- Sits between a reducer's output and the first link of a robot arm, and holds a bearing that steadies a still tube on the same axis. z = 0 is the link's underside.
- Reducer: flat face at z -7, 85 mm across, with a recess 60 mm wide and 3.5 mm deep and eight M4 threads on a 77 mm circle.
- Link: floor 14 mm thick with a 62 mm bore and the same eight holes. Hub and bore centre it.
- Bearing: 25 x 52 x 15 mm, top at z 51. Its outer ring must be free to slide endways.
- Over the bearing, a still pulley begins at z 52.
- Loads: 3.8 kN sideways at the bearing (estimated), and 90 N m of drive torque.
- 40 a year.

Everything here must share one axis, which points to a single turned piece. It is 6061-T6 bar with a spigot for the reducer, a 7 mm flange, and a sleeve that rises through the link to z 51.

The flange is 88 mm across and is clamped between link and reducer. Eight M4 screws at about 6 kN carry 8 x 6,000 x 0.15 x 0.0385 = 277 N m by friction, three times the drive's peak.

The sleeve is 62 mm outside and 46 mm inside. The bearing's middle stands 43.5 mm above the flange, so 3.8 kN bends the sleeve's foot with 165 N m. Over a section modulus of 16,200 mm³ that is 10 MPa, even if the link's bore gives no support.

The bearing's seat is 52.02 mm wide, a sliding fit, with a 5 mm wall round it. It is 16 mm deep, with its shoulder at z 35. At 15 mm, just the bearing's width, the outer ring would lie on the shoulder and could slide up but not down. The bearing is fitted flush with the sleeve's top, at z 51, which leaves 1 mm free under the ring. The spigots are 0.05 mm under their bores.

The part in FreeCAD (millimetres):

```python
"""Shoulder hub."""

import math

import FreeCAD as App
import Part
from FreeCAD import Vector

CLEAR = {2: 2.4, 3: 3.4, 4: 4.5, 5: 5.5, 6: 6.6, 8: 9}  # ISO 273, medium
FIT = 0.05  # a spigot is this much under its bore
SLIP = 0.02  # the play of a sliding fit that locates
LEAD_IN = 0.5
REDUCER_FLANGE = 16
OUTPUT_D, OUTPUT_H, OUTPUT_PCD, OUTPUT_PILOT = 85, 32, 77, 60
COLUMN_Z = (192, 444)
PLUG_T = 16
CAP_Z = COLUMN_Z[1] - PLUG_T
REACH_Z = CAP_Z + 2 - REDUCER_FLANGE
LINK1_Z = 453
HUB_D = 62
HUB_BORE = 46
HUB_TOP = 51
TUBE_SEAT = 52
TUBE_BEARING_W = 15
TUBE_FLOAT = 1  # free under the bearing's outer ring, which slides endways in its seat


def polar(r, angle):
    return r * math.cos(math.radians(angle)), r * math.sin(math.radians(angle))


def circle_of(pcd, count, start=0):
    return [polar(pcd / 2, start + 360 * k / count) for k in range(count)]


def turned(profile, lead=LEAD_IN):
    """Revolves counter-clockwise (diameter, z) corners about z, with a lead-in chamfer on every outside edge."""
    points = [Vector(d / 2, 0, z) for d, z in profile]
    section = []
    for a, b, c in zip(points[-1:] + points, points, points[1:] + points[:1]):
        before, after = b - a, c - b
        outside = before.x * after.z - before.z * after.x > 0
        if outside and min(before.Length, after.Length) > 2 * lead:
            section += [b - before * (lead / before.Length), b + after * (lead / after.Length)]
        else:
            section.append(b)
    face = Part.Face(Part.makePolygon(section + section[:1]))
    return face.revolve(Vector(0, 0, 0), Vector(0, 0, 1), 360)


OUTPUT_RING = circle_of(OUTPUT_PCD, 8, 22.5)

seat, shoulder = REACH_Z + OUTPUT_H - LINK1_Z, HUB_TOP - TUBE_BEARING_W - TUBE_FLOAT
hub = turned([(HUB_BORE, seat - 3), (OUTPUT_PILOT - FIT, seat - 3), (OUTPUT_PILOT - FIT, seat), (OUTPUT_D + 3, seat), (OUTPUT_D + 3, 0), (HUB_D - FIT, 0),
              (HUB_D - FIT, HUB_TOP), (TUBE_SEAT + SLIP, HUB_TOP), (TUBE_SEAT + SLIP, shoulder), (HUB_BORE, shoulder)])
holes = [Part.makeCylinder(CLEAR[4] / 2, 2 - seat, Vector(x, y, seat - 1)) for x, y in OUTPUT_RING]

result = hub.cut(holes)
Part.show(result)
```
